The lid covers a clear desktop bin and is pushed open from below by a small servo arm. Take the hinge line as datum, in mm. The bin's mouth is 80 wide, and its front edge lies 77.5 ahead of the hinge; the lid rests on the wall tops, 1.25 below the hinge line.

It hangs between two upright ears with 6.2 holes on the hinge line. The ears' inner faces are 70.6 apart and their outer faces 75.6. Their feet reach 8.9 ahead of the hinge. The rear wall's top is 3.7 below the hinge line.

The arm slides on the underside 15 to 20 from the hinge, and the lid's weight may load the hinge with no more than 0.01 N m. For emptying, the lid folds back onto two stops 15 behind the hinge. There it must take 20 N on its front edge. Builders should see the arm working. Yearly need: 2,000, indoors.

I cut the lid from 2.5 mm clear acrylic by laser, hinge tabs included, so the hinge needs no further parts. It weighs about 19 g with its centre 38 mm from the hinge, which makes 0.007 N m.

The full 80 mm width stops 10 mm ahead of the hinge, just clear of the ears' feet. From there a neck 69 mm wide runs between the ears. The tabs span 76.4 mm, so they pass right through the ears.

The folded lid loads the tabs most. 20 N x 77.5 mm / 15 mm gives 103 N on the stops, so (103 - 20) / 2 = 42 N on each tab if the finger is at the middle of the edge. A tab 5 mm wide then sees 42 x 3.3 / 5.2 = 27 MPa in bending at the neck. With the finger at a corner the thin lid twists, and the nearer tab takes more than half of the 83 N. Even all of it would give 83 x 3.3 / 5.2 = 53 MPa, where acrylic breaks at about 70 MPa in tension. A 1 mm radius eases that root on its front side; the local peak still needs a test, with the 20 N at a corner.

The tabs reach only 2.5 mm behind the hinge line. Their corner sweeps a 2.8 mm radius and clears the rear wall by 0.9 mm.

CAD program (OpenSCAD, mm):

```openscad
// Lid. The hinge runs along x at y = 0, half the sheet's thickness above the underside at z = 0. The front is at -y.

$fn = 96;

SHEET = 2.5;  // set to each batch's measured thickness
LID_W = 80;
LID_R = 1.5;
LID_SHOULDER_R = 0.5;
LID_NECK = 69;
LID_SHOULDER_Y = 27.5;
PIVOT_SPAN = 76.4;
PIVOT_Y = 37.5;
PIVOT_W = 5;
PIVOT_ROOT_R = 1;
PIVOT_LEAD_IN = 0.3;
LID_NECK_R = 3;

eps = 0.01;
front = -LID_W / 2 - PIVOT_Y;
shoulder = LID_SHOULDER_Y - PIVOT_Y;

// Fills an inner corner at the origin, open towards +x and +y
module inner_fillet(r) {
    difference() {
        translate([-eps, -eps]) square(r + eps);
        translate([r, r]) circle(r);
    }
}

module panel() {
    hull()
        for (side = [-1, 1]) {
            translate([side * (LID_W / 2 - LID_R), front + LID_R])
                circle(LID_R);
            translate([side * (LID_W / 2 - LID_SHOULDER_R), shoulder - LID_SHOULDER_R])
                circle(LID_SHOULDER_R);
        }
}

module neck() {
    translate([-LID_NECK / 2, shoulder - eps])
        square([LID_NECK, -shoulder + eps]);
    for (side = [0, 1])
        mirror([side, 0]) {
            translate([LID_NECK / 2, shoulder])
                inner_fillet(LID_NECK_R);
            translate([LID_NECK / 2, -PIVOT_W / 2])
                mirror([0, 1]) inner_fillet(PIVOT_ROOT_R);
        }
}

module pivots() {
    hull() {
        square([PIVOT_SPAN, PIVOT_W - 2 * PIVOT_LEAD_IN], center = true);
        square([PIVOT_SPAN - 2 * PIVOT_LEAD_IN, PIVOT_W], center = true);
    }
}

linear_extrude(SHEET)
    union() {
        panel();
        neck();
        pivots();
    }
```
